The satellite receiver of a drone hangs under the crown of its plastic battery dome, where it sees the sky.
- Dome: flat inside over about 70 × 78 mm; this face is the datum. Nothing may pierce it.
- Receiver: 44 × 44 mm body, with two ears that carry M3 clearance holes 54 mm apart. The ears' upper faces lie 10.5 mm below the datum, and the body rises 7.5 mm above them. Screws come from below.
- A 1.5 mm lanyard ties on near one ear. The removed dome, under 0.3 kg, hangs from it.
- No metal over the receiver.
- The receiver must be exchangeable. 50 a year.

With no hole allowed in the crown, the bracket is bonded on. A plate 63 × 30 mm and 2 mm thick gives the glue some 1,800 mm², ample for a dome of 0.3 kg.

Two posts, 8 mm across, end 10.5 mm below the crown and meet the receiver's ears. The receiver's body reaches to 3 mm below the crown, so 1 mm is left under the plate. Each post takes a threaded insert, melted into a 4 mm hole, so the receiver can be changed again and again without wearing out plastic threads.

The lanyard's eye grows from the outer side of one post, with a 3 mm hole, clear of the receiver.

PA12 lets the satellite signals through, and powder printing makes plate, posts and eye in one piece without supports or a mould.

CAD program (FreeCAD, mm):

```python
"""Antenna bracket. Bonded under the crown of the dome. Its eye takes the lanyard."""

import FreeCAD as App
import Part
from FreeCAD import Vector

INSERT_D, INSERT_L = 4, 5.7  # M3, melted in
EYE_D = 3
BRACKET_EYE = Vector(-35, 0, -6.5)
GNSS_SCREWS = 54
BRACKET_H = 10.5

length = GNSS_SCREWS + 9
plate = Part.makeBox(length, 30, 2, Vector(-length / 2, -15, -2))
plate = plate.makeFillet(8, [e for e in plate.Edges if e.BoundBox.ZLength > 1])

eye = Part.makeBox(10, 3, 8, BRACKET_EYE - Vector(5, 1.5, 4))
eye = eye.cut(
    Part.makeCylinder(EYE_D / 2, 3, BRACKET_EYE - Vector(0, 1.5, 0), Vector(0, 1, 0))
)

feet = [Vector(x, 0, -BRACKET_H) for x in (-GNSS_SCREWS / 2, GNSS_SCREWS / 2)]
bosses = [Part.makeCylinder(4, BRACKET_H, p) for p in feet]
inserts = [Part.makeCylinder(INSERT_D / 2, INSERT_L + 1, p) for p in feet]

bracket = plate.multiFuse([eye] + bosses).removeSplitter()
bracket = bracket.cut(inserts)

result = bracket
Part.show(result)
```
